Each of the two shoulder servos on a small indoor robot arm is held against the outside of a 4 mm cheek by this piece, so 600 are needed a year. Measured from the middle of the servo's 22.8 × 12.2 mm case, which passes through it, the 2.5 mm thick ears have 2 mm holes 13.9 mm to either end, in line with blind 2 mm holes 2.4 mm deep in the cheek, and two M2.5 screws pass 11 mm to either side into nuts in the cheek. The ears are 32.3 mm long overall, and the servo can stall at 0.176 N m, which must reach the cheek without the servo shifting.

Pressing on the ears alone would leave the torque to friction. So the clamp is a plate with two pegs that pass through the ear holes into the cheek. At stall each peg takes 0.176 / 0.0278 = 6.3 N. On a 1.8 mm peg that is 2.5 MPa in shear. Bending counts for more: from the middle of the ear to the middle of the peg's hold in the cheek is 1.25 + 0.9 = 2.15 mm, so the peg takes 6.3 × 2.15 = 14 N mm, or 24 MPa on its section modulus of 0.57 mm³. This pulls the printed layers apart, and solid PLA holds only about 30 MPa there, so the pegs alone stand a stall with little to spare. The screws must be kept tight to relieve them: at a friction of 0.2, pressing each ear with 6.3 / 0.2 = 32 N carries the load.

The pegs are 4.3 mm long: 2.5 mm through the ear and 1.8 mm into the cheek, which stops short of the bottom of the hole. They have 0.1 mm of play all round and touch before the case meets its window.

The plate is 3 mm thick and 32.5 mm long, enough to cover the ears. It is printed solid in PLA on its outer face, with the pegs up, in 0.1 mm layers that hold the pegs to size. A 1 mm bevel edges the face on the bed, because a rounded edge would start with a steep overhang there.

CAD program (CadQuery, mm):

```python
"""Servo clamp."""

import cadquery as cq

SEAT_PLAY = 0.2  # where a piece is located, or bears on a thrust face
M25_CLEAR = 2.9
LEAD_IN = 0.3
SERVO_L, SERVO_W = 22.8, 12.2
EAR_T = 2.5
EAR_PITCH = 27.8
EAR_HOLE = 2
WINDOW_L, WINDOW_W = SERVO_L + 0.5, SERVO_W + 0.5  # standard cut-out for the 9 g servo
CLAMP_W, CLAMP_H, CLAMP_T, CLAMP_R = 28.5, 32.5, 3, 7.5
CLAMP_SCREW_X = 11
CLAMP_EDGE = 1  # a bevel for the round edge, which lies on the printer's bed
PEG_D = EAR_HOLE - SEAT_PLAY
PEG_REACH = 1.8


def window_rim(level):
    """The edges of a servo's window at a level, for their lead-in."""
    x, y = WINDOW_W / 2 + 0.01, WINDOW_L / 2 + 0.01
    return cq.selectors.BoxSelector((-x, -y, level - 0.01), (x, y, level + 0.01))


clamp = (
    cq.Workplane("XY")
    .rect(CLAMP_W, CLAMP_H)
    .extrude(CLAMP_T)
    .edges("|Z")
    .fillet(CLAMP_R)
    .faces(">Z")
    .edges()
    .chamfer(CLAMP_EDGE)
)

window = cq.Workplane("XY").rect(WINDOW_W, WINDOW_L).extrude(CLAMP_T)
clamp = clamp.cut(window).edges(window_rim(0)).chamfer(LEAD_IN)

screws = (
    cq.Workplane("XY")
    .rarray(2 * CLAMP_SCREW_X, 1, 2, 1)
    .circle(M25_CLEAR / 2)
    .extrude(CLAMP_T)
)
pegs = (
    cq.Workplane("XY")
    .rarray(1, EAR_PITCH, 1, 2)
    .circle(PEG_D / 2)
    .extrude(-(EAR_T + PEG_REACH))
)
clamp = clamp.cut(screws).union(pegs).faces("<Z").edges().chamfer(LEAD_IN)

result = clamp
```
